A mower has three drive belts, one above the other at a pitch of 20 mm. Each is tensioned by a flat idler on a swinging arm. All the arms lie at the same height, so the idlers of the second and third belts must be raised by one and by two steps. One kind of spacer should serve both: 900 a year.

- Datum: the arm's top face and the idler bolt's axis.
- The arm's end is rounded to 28 mm across. The idler's hub, which stands on the spacer, is 20 mm across.
- An M10 bolt passes through and screws into the arm.
- Side load from the belt: about 145 N, up to 52 mm above the arm.
- Outdoors, under a cover.

One step is 20 mm, so the spacer is 20 mm long, and the third belt simply takes two. That keeps a single part in the stores.

It is a plain ring of mild steel, drilled and parted from 25 mm bar. That diameter gives the 20 mm hub a full seat and still lies within the arm's 28 mm end. The bore is 10.2 mm: close on the M10 bolt, so that two stacked spacers stay in line.

The joint holds by clamping. The belt's 145 N at 52 mm makes 7.5 N m, and a ring of this size stays closed under about 2 kN of bolt force, far less than a tightened M10 gives. The ends must be square, or the idler leans and the belt wanders off it. The edges are tumbled and the ring is zinc plated.

The part in CadQuery (millimetres):

```python
"""Pulley spacer. Each lifts a tension pulley to the next belt up."""

import cadquery as cq

GROOVE_PITCH = 20
PULLEY_SPACER = (25, 10.2)

result = (
    cq.Workplane("XY")
    .circle(PULLEY_SPACER[0] / 2)
    .circle(PULLEY_SPACER[1] / 2)
    .extrude(GROOVE_PITCH)
)
```
